Please design the front guide for a press ram, 400 a year. It carries up to 250 N sideways at 140 mm/s and must keep dust and oil mist out. Datum: the rear-facing shoulder in the cover, z = 0, forward positive.

- Cover: 40 mm bore from 0 to 18; behind the shoulder a recess 48 mm wide and 2.5 deep.
- Ram: ground rod, 27.96 mm. Behind it follows a 30.8 mm thread, which comes forward to z = 56.5 at the far stop.
- The ram's 32 mm end piece comes back to z = 88.5 at the rear stop.
- Both stops are polyurethane buffers. If the ram runs into one at full speed, it goes 3.5 mm further.
- A bellows surrounds the guide: its cuff grips a 36 mm diameter from 22.5 to 31.5, and its folds have a 37 mm bore.
- Rod scraper: 28 x 33 x 4, with a lip 1.5 proud.

The thread would ruin a bearing surface, so the guide land must start beyond z = 60.0, which the thread reaches when it squeezes the buffer. That makes a long nose. The 28 mm land runs from 60.5 to 78.5, and behind it the bore opens to 31.6 for the thread. The scraper seat follows, ending at 82.5; its lip reaches 84.0, 4.5 mm short of the end piece, and 1.0 short when the rear buffer is squeezed.

The outside is 36 mm, as the bellows cuff needs. This leaves 2.2 mm of wall round the thread and 1.5 round the scraper.

Phosphor bronze runs well on a ground rod with little grease. Less its chamfers the land is 17 long, so 250 / (28 × 17) = 0.5 MPa. The 40.07 seat is pressed in from behind until its 46 mm flange meets the shoulder. Turning seat and land in one chucking keeps them concentric.

CAD program (CadQuery, mm):

```python
"""Guide bush. z = 0 is the rear face of its flange, 2 mm behind the cover's shoulder; forward is positive."""

import cadquery as cq

LEAD_IN = 0.5
DRIVE_FIT = 0.07  # interference of the seat in the cover, u7
SCREW_ROOM = 31.6
ROD_D = 28
BUSH_NOSE = 36
BUSH_OUTSIDE = [(46, 2, 0.3), (40 + DRIVE_FIT, 18), (BUSH_NOSE, 64.5)]  # its nose reaches into the bellows
SCRAPER = (ROD_D, 33, 4)
BUSH_INSIDE = [(SCREW_ROOM, 62.5), (ROD_D, 18), (*SCRAPER[1:], 0.3)]  # room for the thread, the land, the scraper's seat


def contour(steps, inside=False):
    """The corners (diameter, z) of a stepped shaft or bore, with a lead-in on each edge that stands out."""
    points, z, way = [], 0, -1 if inside else 1
    for k, (d, length, *edge) in enumerate(steps):
        lead = edge[0] if edge else LEAD_IN
        before, after = (lead if not 0 <= n < len(steps) or way * (d - steps[n][0]) > 2 * lead else 0 for n in (k - 1, k + 1))
        points += [(d - 2 * way * before, z), (d, z + before)] if before else [(d, z)]
        z += length
        points += [(d, z - after), (d - 2 * way * after, z)] if after else [(d, z)]
    return points


def on_axis(points):
    """A half section through corners (diameter, z), to revolve about z."""
    return cq.Workplane("XZ").polyline([(d / 2, z) for d, z in points]).close()


bush = on_axis(contour(BUSH_OUTSIDE) + contour(BUSH_INSIDE, True)[::-1]).revolve(360, (0, 0, 0), (0, 1, 0))

result = bush
```
